The base holds a robot arm on eight M16 floor anchors (rectangles 559 × 410 and 457 × 512 mm, centred 25 mm behind the upright axis) and takes 7.1 kN m of overturning and 4.9 kN m of twist from a reducer, whose Ø260 output stands at height 150 with nine M16 threads on Ø200, a Ø12 pin hole and a grease port 114 mm out. From floor and axis: a Ø62 cable sleeve is screwed up at 126; a 300 × 130 panel with ten M5 screws closes the rear at 332, centred at height 94; cables pass a Ø58 hole at 220; an M4 screw behind the panel holds an earth wire at 226, 70 to one side and 74 high; a stop pin with a Ø50 foot, struck with up to 60 kN, stands 37 deep at 246, its M16 retaining block at 303; a Ø8 setting pin enters at height 192, 60° round. The reducer's Ø345 case turns above 161, and lugs sweep above 182 within radius 197 and above 211 within 257; 150 a year, in coolant mist.

Overturning, twist and a boxy cable room in one piece suit a casting, and 150 a year suits sand moulds. I take ductile iron, since weight on the floor does no harm and a blow on the stop pin must not crack it. It is cast upright over one core, as a cone with walls of about 9 mm that runs into a connector box at the rear.

The foot is 620 × 570. It stands on four corner pads 22 thick, and its underside is relieved by 2 mm between them, so less is machined. The deck under the reducer is 24 thick. Nine M16 at 100 kN and a friction of 0.15 hold 9 × 100 × 0.15 × 0.1 = 13.5 kN m, against 4.9.

The pin's socket has a Ø80 boss, which leaves 15 mm of iron round it. The post for the setting pin ends at 203, 8 mm under the sweeping lug, and its hole is reamed right through. A drilled passage leads the grease to a plug on the side.

The model, in CadQuery:

```python
"""Base."""

import math
import cadquery as cq

PITCH = {3: 0.5, 4: 0.7, 5: 0.8, 6: 1, 8: 1.25, 10: 1.5, 12: 1.75, 16: 2}
TAP_DRILL = {3: 2.5, 4: 3.3, 5: 4.2, 6: 5, 8: 6.8, 10: 8.5, 12: 10.2, 16: 14}
CLEARANCE = {3: 3.4, 4: 4.5, 5: 5.5, 6: 6.6, 8: 9, 10: 11, 12: 13.5, 16: 17.5}
LEAD_IN = 0.6  # chamfer of bores and spigots
GASKET = 0.8
GREASE_WAY = 8
DRAFT = 1.2  # of cast walls, from the parting
AXIS = [(0, 0)]


def polar(radius, angle):
    return radius * math.cos(math.radians(angle)), radius * math.sin(math.radians(angle))


def circle(d, count, start=0):
    return [polar(d / 2, start + 360 * k / count) for k in range(count)]


def grid(dx, dy, x=0, y=0):
    return [(x + i * dx / 2, y + j * dy / 2) for i, j in ((1, 1), (-1, 1), (-1, -1), (1, -1))]


J1_OUT, J1_OUT_D = 150, 260
J1_SLEEVE_SEAL_BORE = 62
J1_SLEEVE_BORE = 54
J1_CARRIER_HEAD = 126
FOOT_SIZE, FOOT_CORNER, FOOT_SHIFT, FOOT_HEIGHT, FOOT_RELIEF, FOOT_CROSS = (620, 570), 110, 25, 22, 2, (404, 354)
FLOOR_HOLES = grid(559, 410, FOOT_SHIFT) + grid(457, 512, FOOT_SHIFT)
DECK = FOOT_HEIGHT - FOOT_RELIEF
BASE_TOP = 155
BASE_CONE = [(0, 10), (248, 10), (248, 20), (229, 20, 25), (192, 138, 30), (190, BASE_TOP, 4), (0, BASE_TOP)]
BASE_ROOM = [(0, 0), (222, 0), (220, 20), (185, 132, 12), (126, 132, 4), (122, J1_CARRIER_HEAD), (0, J1_CARRIER_HEAD)]
BOX_FRONT, BOX_REAR, BOX_WIDTH, BOX_TOP, BOX_WALL, BOX_WINDOW = 226, 332, 322, 165, 9, (260, 96)
NECK_WIDTH, NECK_TOP = 214, 148
BOX_BUMPS, BOX_BUMP = [(292, -75), (292, 75)], (52, 30, 183)
STOP_BOSS, STOP_BOSS_AT = (40, 46, 182), (301, 0)
SOCKET_BOSS, STOP_PIN_AT, STOP_PIN_FOOT = (80, 130, 171), (246, 0), (50, 134, 172)  # boss and foot: diameter, underside, top
ZERO_POST, ZERO_POST_SPAN, J1_ZERO_PIN = (30, 203), (200, 222), 8  # width and top; J1 is mastered here, clear of its stop
J1_ZERO_TURN = 60
J1_ZERO = cq.Plane(origin=(0, 0, 192), xDir=(0, 0, -1), normal=(*polar(1, J1_ZERO_TURN), 0))  # each axis is mastered with a pin through one link into the next
DRAIN_PAD, DRAIN_HEIGHT, DRAIN_RADIUS = (26, 199, 153), 141, 114
PANEL_HEIGHT = 94
PANEL = cq.Plane.named("YZ", (BOX_REAR, 0, PANEL_HEIGHT))
PANEL_SCREWS = [(70 * k, y) for y in (57, -57) for k in range(-2, 3)]
J1_STOP_AT = (303, 0)
EARTH_BOSS = (12, 6)
BASE_EARTH = cq.Plane.named("YZ", (BOX_REAR - 106, 70, PANEL_HEIGHT - 20))
DRAIN, J1_GREASE = cq.Plane.named("XZ", (0, 0, DRAIN_HEIGHT)), (0, -DRAIN_RADIUS)
HOLDER_AT = (-4, -6)
HOLDER_SHEET = 6
HOLDER_POST = (8, 100)
FOAM = 7
BULKHEAD_HOLE = 58
BULKHEAD_X = BOX_REAR + GASKET - HOLDER_POST[1] - HOLDER_SHEET - FOAM


def rounded(points):
    """A polygon; a third number is the radius of that corner."""
    flat = [p[:2] for p in points]
    sketch = cq.Sketch().polygon([*flat, flat[0]])
    for x, y, radius in (p for p in points if len(p) == 3):
        sketch = sketch.reset().vertices(cq.selectors.NearestToPointSelector((x, y, 0))).fillet(radius)
    return sketch


def turned(points):
    return cq.Workplane("XZ").placeSketch(rounded(points)).revolve(360, (0, 0, 0), (0, 1, 0))


def rounded_rect(length, width, radius):
    return cq.Sketch().rect(length, width).vertices().fillet(radius)


def drafted(length, width, at, top, bottom, radius=0):
    """A cast boss with the given outline at its top, widening downwards."""
    grow = (top - bottom) * math.tan(math.radians(DRAFT))
    outline = cq.Sketch().rect(length + 2 * grow, width + 2 * grow)
    if radius:
        outline = outline.vertices().fillet(radius + grow)
    return cq.Workplane("XY", origin=(*at, bottom)).placeSketch(outline).extrude(top - bottom, taper=DRAFT)


def drill(plane, at, d, z, to):
    """Like holes along the normal of a plane, from the level z to the level `to`."""
    return cq.Workplane(plane).workplane(offset=z).pushPoints(at).circle(d / 2).extrude(to - z)


def tap(plane, at, d, z, to):
    """Threads are plain, over a tap drill that runs two pitches on."""
    run_out = math.copysign(2 * PITCH[d], to - z)
    return drill(plane, at, d, z, to).union(drill(plane, at, TAP_DRILL[d], z, to + run_out))


def bore(at, d, z, to):
    """A seat with a lead-in at z."""
    lead = math.copysign(LEAD_IN, to - z)
    return (
        cq.Workplane("XZ", origin=(*at, z))
        .polyline([(0, 0), (d / 2 + LEAD_IN, 0), (d / 2, lead), (d / 2, to - z), (0, to - z)])
        .close()
        .revolve(360, (0, 0, 0), (0, 1, 0))
    )


def foot_cross(z):
    plane = cq.Workplane("XY", origin=(FOOT_SHIFT, 0, z))
    along = plane.rect(2 * FOOT_SIZE[0], FOOT_CROSS[1]).extrude(FOOT_RELIEF)
    across = cq.Workplane("XY", origin=(FOOT_SHIFT, 0, z)).rect(FOOT_CROSS[0], 2 * FOOT_SIZE[1]).extrude(FOOT_RELIEF)
    return along.union(across)


def base_skin():
    # The connector box, run out past the rear face and cut off there
    length = BOX_REAR + 20 - BOX_FRONT
    housing = (
        cq.Workplane("XY", origin=(BOX_FRONT + length / 2, 0, DECK))
        .placeSketch(cq.Sketch().rect(length, BOX_WIDTH).vertices("<X").fillet(8))
        .extrude(BOX_TOP - DECK, taper=DRAFT)
        .faces(">Z").edges("not >X").fillet(4)
        .cut(cq.Workplane("YZ", origin=(BOX_REAR, 0, 0)).rect(2 * BOX_WIDTH, 4 * BOX_TOP).extrude(50))
    )

    # Its neck
    length = BOX_FRONT + 20 - 120
    throat = (
        cq.Workplane("XY", origin=(120 + length / 2, 0, DECK))
        .rect(length, NECK_WIDTH)
        .extrude(NECK_TOP - DECK, taper=DRAFT)
        .faces(">Z").edges("|X").fillet(8)
    )

    foot_outline = rounded_rect(*FOOT_SIZE, FOOT_CORNER)
    skin = (
        cq.Workplane("XY", origin=(FOOT_SHIFT, 0, FOOT_RELIEF))
        .placeSketch(foot_outline)
        .extrude(FOOT_HEIGHT - FOOT_RELIEF, taper=2)
        .union(cq.Workplane("XY", origin=(FOOT_SHIFT, 0, 0)).placeSketch(foot_outline).extrude(FOOT_RELIEF))
        .cut(foot_cross(DECK))
        .cut(foot_cross(0))
        .union(turned(BASE_CONE))
        .union(housing)
        .union(throat)
    )

    for places, (length, width, top) in ((BOX_BUMPS, BOX_BUMP), ([STOP_BOSS_AT], STOP_BOSS)):
        for at in places:
            skin = skin.union(
                cq.Workplane("XY", origin=(*at, BOX_TOP))
                .placeSketch(rounded_rect(length, width, 5))
                .extrude(top - BOX_TOP, taper=3)
            )

    height = SOCKET_BOSS[2] - NECK_TOP + 1
    radius = SOCKET_BOSS[0] / 2
    socket = cq.Solid.makeCone(
        radius + height * math.tan(math.radians(3)), radius, height, cq.Vector(*STOP_PIN_AT, NECK_TOP - 1)
    )
    skin = skin.union(cq.Workplane(obj=socket))

    for inner, top in ((ZERO_POST_SPAN[0], ZERO_POST[1]), (BASE_ROOM[3][0], BASE_TOP - 5)):
        post = drafted(
            ZERO_POST_SPAN[1] - inner, ZERO_POST[0], ((inner + ZERO_POST_SPAN[1]) / 2, 0), top, DECK, radius=4
        )
        skin = skin.union(post.rotate((0, 0, 0), (0, 0, 1), J1_ZERO_TURN))

    return skin.union(drafted(DRAIN_PAD[0], 20, (0, 10 - DRAIN_PAD[1]), DRAIN_PAD[2], DRAIN_PAD[2] - 45))


def base_room():
    inset = BOX_WALL + 2
    front = BOX_FRONT + inset
    length = BOX_REAR - BOX_WALL - front
    box = (
        cq.Workplane("XY", origin=(front + length / 2, 0, DECK))
        .placeSketch(cq.Sketch().rect(length, BOX_WIDTH - 2 * inset).vertices("<X").fillet(8))
        .extrude(BOX_TOP - BOX_WALL - DECK)
    )
    length = front + 20 - 120
    neck = (
        cq.Workplane("XY", origin=(120 + length / 2, 0, DECK))
        .rect(length, NECK_WIDTH - 2 * inset)
        .extrude(BASE_ROOM[3][1] - DECK - 2)
    )
    bulkhead = (
        cq.Workplane("YZ", origin=(BULKHEAD_X - BOX_WALL, 0, 0))
        .rect(NECK_WIDTH, 2 * BASE_TOP)
        .moveTo(HOLDER_AT[0], PANEL_HEIGHT + HOLDER_AT[1])
        .circle(BULKHEAD_HOLE / 2)
        .extrude(BOX_WALL)
    )
    sill = cq.Workplane("XY", origin=(BULKHEAD_X, 0, 0)).box(BOX_WALL, NECK_WIDTH, DECK, centered=(False, True, False))
    window = cq.Workplane(PANEL).placeSketch(rounded_rect(*BOX_WINDOW, 10)).extrude(-BOX_WALL)
    return (
        box.union(neck)
        .union(turned(BASE_ROOM))
        .cut(bulkhead)
        .cut(sill)
        .cut(drill("XY", [STOP_PIN_AT], SOCKET_BOSS[0], SOCKET_BOSS[1], SOCKET_BOSS[2]))
        .cut(drill(BASE_EARTH, AXIS, EARTH_BOSS[0], 0, -EARTH_BOSS[1] - 1))
        .union(drill("XY", AXIS, J1_SLEEVE_BORE, 0, BASE_TOP))
        .union(window)
    )


BASE_HOLES = {
    "reducer seat": bore((0, 0), J1_OUT_D, BASE_TOP, J1_OUT),
    "sleeve bore": bore((0, 0), J1_SLEEVE_SEAL_BORE, J1_CARRIER_HEAD, J1_OUT),
    "reducer screws": drill("XY", circle(200, 9, 90), CLEARANCE[16], J1_OUT, J1_CARRIER_HEAD),
    "reducer dowel": drill("XY", [polar(100, 70)], 12 - 0.02, J1_OUT, J1_OUT - 13),
    "sleeve screws": tap("XY", circle(78, 4, 45), 5, J1_CARRIER_HEAD, 138),
    "drain from the reducer": drill("XY", [J1_GREASE], GREASE_WAY, J1_OUT, DRAIN_HEIGHT),
    "drain spot face": drill(DRAIN, AXIS, 16, DRAIN_PAD[1] + 2, DRAIN_PAD[1] - 1),
    "drain passage": drill(DRAIN, AXIS, TAP_DRILL[10], DRAIN_PAD[1] - 1, DRAIN_RADIUS - 4),
    "drain plug": drill(DRAIN, AXIS, 10, DRAIN_PAD[1] - 1, DRAIN_PAD[1] - 16),
    "anchor holes": drill("XY", FLOOR_HOLES, 18, FOOT_HEIGHT, 0),
    "stop screw": drill("XY", [J1_STOP_AT], 16, STOP_BOSS[2], BOX_TOP - BOX_WALL),
    "stop pin socket": bore(STOP_PIN_AT, STOP_PIN_FOOT[0], SOCKET_BOSS[2], STOP_PIN_FOOT[1]),
    "zero pin hole": drill(J1_ZERO, AXIS, J1_ZERO_PIN, ZERO_POST_SPAN[1] + 1, ZERO_POST_SPAN[0] - 1),  # right through both drafted faces
    "panel screws": drill(PANEL, PANEL_SCREWS, 5, 0, -BOX_WALL),
    "earth screw": tap(BASE_EARTH, AXIS, 4, 0, -6.2),
}

base = base_skin().cut(base_room())
for holes in BASE_HOLES.values():
    base = base.cut(holes)

result = base
```
